Beside each of a server's two processors sits a voltage converter that loses 8 W, and it needs a heat sink on its flat top, 19 long by 26 wide. Air at about 40 °C moves along the 19 mm direction in a low space under the fan cage: 14.7 is free above the converter, and from its centre a connector stands 15 away on one side, the processor's frame 19 away on the other, and screw heads 40 away across the airflow. The board stands upright, so the sink must not slide off, and 40,000 are needed a year.

Height and length are tight here but width is not, so the sink grows sideways. It is 28 long, which leaves 1 to the connector, and 41 wide. Its 10.5 height leaves about 4 for air above the ribs.

Seventeen ribs, 1 thick and 8 high at a pitch of 2.5, run with the air on a 2.5 base that spreads heat out past the converter. Their sides give 17 x 2 x 8 x 28 = 7,600 mm², and rib tops and channel floors bring it to about 8,800. With an assumed 40 W/m²K the sink runs 8 / (0.0088 x 40) = 23 K above the air. The real flow under the cage has to be measured.

The section is constant, so it is extruded in aluminium 6063-T6, sawn to length, tumbled and anodised. Thermal adhesive holds it on the converter, so it needs no holes through the board.

The part in CadQuery (millimetres):

```python
"""Converter sink."""

import cadquery as cq

CONVERTER_SINK = (28, 17)
RIB, RIB_PITCH, RIB_H, RIB_BASE = 1, 2.5, 8, 2.5  # extruded sinks


def ribbed_sink(length, ribs):
    width = (ribs - 1) * RIB_PITCH + RIB
    return (
        cq.Workplane("XY")
        .rect(length, width)
        .extrude(RIB_BASE)
        .faces(">Z")
        .workplane()
        .rarray(length, RIB_PITCH, 1, ribs)
        .rect(length, RIB)
        .extrude(RIB_H)
    )


result = ribbed_sink(*CONVERTER_SINK)
```
